We need a finger knob for fine-setting snare tension while playing, 3,000 a year. Datum: its inner face, toward the drum's snare head.

It drives a 4.5 mm bolt with a rolled knurl, whose end lies 6.5 mm below that face. An M2.5 x 8 countersunk screw goes into the bolt's end from outside. The bolt pulls toward the head with up to 130 N, and the knob passes this to the end of an 11.9 mm slider that reaches 2 mm into it, over a 10 mm washer 1 mm thick. A rubber disc, 19.5 mm across and 3 thick, surrounds the slider, drags on it against creep, and must turn with the knob.

A lever's foot passes 12 mm from the axis. Turning takes about 70 N mm, with sweaty fingers, and it's in plain view.

A round part with a recess and a bore is a plain turning job, and brass cuts cleanly and takes chrome well.

The outside is 22 mm, which leaves 1 mm to the lever's foot; 70 N mm then needs about 6 N at the rim. Fifty-four fine grooves give wet fingers a hold. The recess is 19 mm across and 3 deep, so the rubber disc goes in with 0.5 mm of squeeze and turns with the knob. The washer and the slider's end fill its middle.

The bore is 4.45 mm, a press on the bolt's knurl, and stops at a floor 2.5 mm thick. The knurl takes the turning. The pull goes through the countersunk screw in the floor, so the press fit needn't hold 130 N. With a 9 mm height, the screw gets 5.5 mm into the bolt and its head sits flush.

The model, in CadQuery:

```python
"""Knob. Pressed on the bolt's knurl down to its floor, and screwed to the bolt's end."""

import cadquery as cq

KNOB_D = 22
KNOB_H = 9
CAP_D = 19
KNURLS = 54
CAP_T = 3
KNOB_FLOOR = 2.5
BOLT_SHANK = 4.5

knurls = (
    cq.Workplane("XY")
    .polarArray(KNOB_D / 2, 0, 360, KNURLS)
    .polygon(4, 0.4 * 2**0.5)
    .extrude(-KNOB_H)
)

knob = (
    cq.Workplane("XY")
    .circle(KNOB_D / 2)
    .extrude(-KNOB_H)
    .edges("%CIRCLE")
    .chamfer(0.6)
    .faces(">Z")
    .workplane(origin=(0, 0, 0))
    .cboreHole(BOLT_SHANK - 0.05, CAP_D, CAP_T, KNOB_H - KNOB_FLOOR)
    .faces("<Z")
    .workplane(origin=(0, 0, 0))
    .cskHole(2.9, 5.6, 90, KNOB_FLOOR)  # ISO 10642 M2.5
    .cut(knurls)
)

result = knob
```
